A lead screw in a micro servo is held lengthwise by a single ball bearing, and this part keeps the bearing's inner ring tight against the screw's shoulder. From the bearing's outer face, the screw's end projects 2.6 mm; its M1 x 0.25 thread begins 0.1 mm out, after a short run-out. The inner ring is 1.0 mm in bore and 1.6 mm outside, and the standing outer ring begins at 2.4 mm diameter. Fixed lugs leave a 2.5 mm opening over the first 0.3 mm. The part turns with the screw at up to 18,500 rpm, takes pulls of up to 1.8 N, and must be easy to grip for tightening. 200,000 are needed each year.

It is a small round nut, cold formed from brass C260 wire and tapped. This brass forms well when cold, and forming wastes almost no metal at this volume.

The outside is 1.8 mm, which clears the 2.5 mm opening by 0.35 mm all round. A 0.1 mm chamfer brings the end face down to 1.6 mm, the size of the inner ring, so the nut cannot rub on the standing one.

A length of 2.0 mm gives about seven turns of thread, far more than 1.8 N needs, but it leaves a length outside the lugs for a tool to hold. Four shallow flutes, 0.1 mm deep, give that tool its grip and still leave 0.3 mm of wall outside the thread. Both mouths are countersunk to 1.1 mm: the inner one clears the screw's run-out, and with two alike the nut can go on either way round.

CAD program (build123d, mm):

```python
"""Collar."""

from build123d import *

BEARING_BORE = 1.0
COLLAR_D = 1.8
COLLAR_L = 2.0
FLUTES = 4
FLUTE_D = 0.4
FLUTE_DEEP = 0.1
FLUTE_CIRCLE = COLLAR_D + FLUTE_D - 2 * FLUTE_DEEP
COLLAR_CHAMFER = 0.1
COLLAR_MOUTH_D = 1.1  # clears the tip's run-out
BASE = (Align.CENTER, Align.CENTER, Align.MIN)

with BuildPart() as collar:
    Cylinder(COLLAR_D / 2, COLLAR_L, align=BASE)
    chamfer(collar.edges().filter_by(GeomType.CIRCLE), COLLAR_CHAMFER)
    with PolarLocations(FLUTE_CIRCLE / 2, FLUTES):
        Cylinder(FLUTE_D / 2, COLLAR_L, align=BASE, mode=Mode.SUBTRACT)
    with Locations(Plane.XY.offset(COLLAR_L), -Plane.XY):
        CounterSinkHole(BEARING_BORE / 2, COLLAR_MOUTH_D / 2, counter_sink_angle=90)

result = collar.part
```
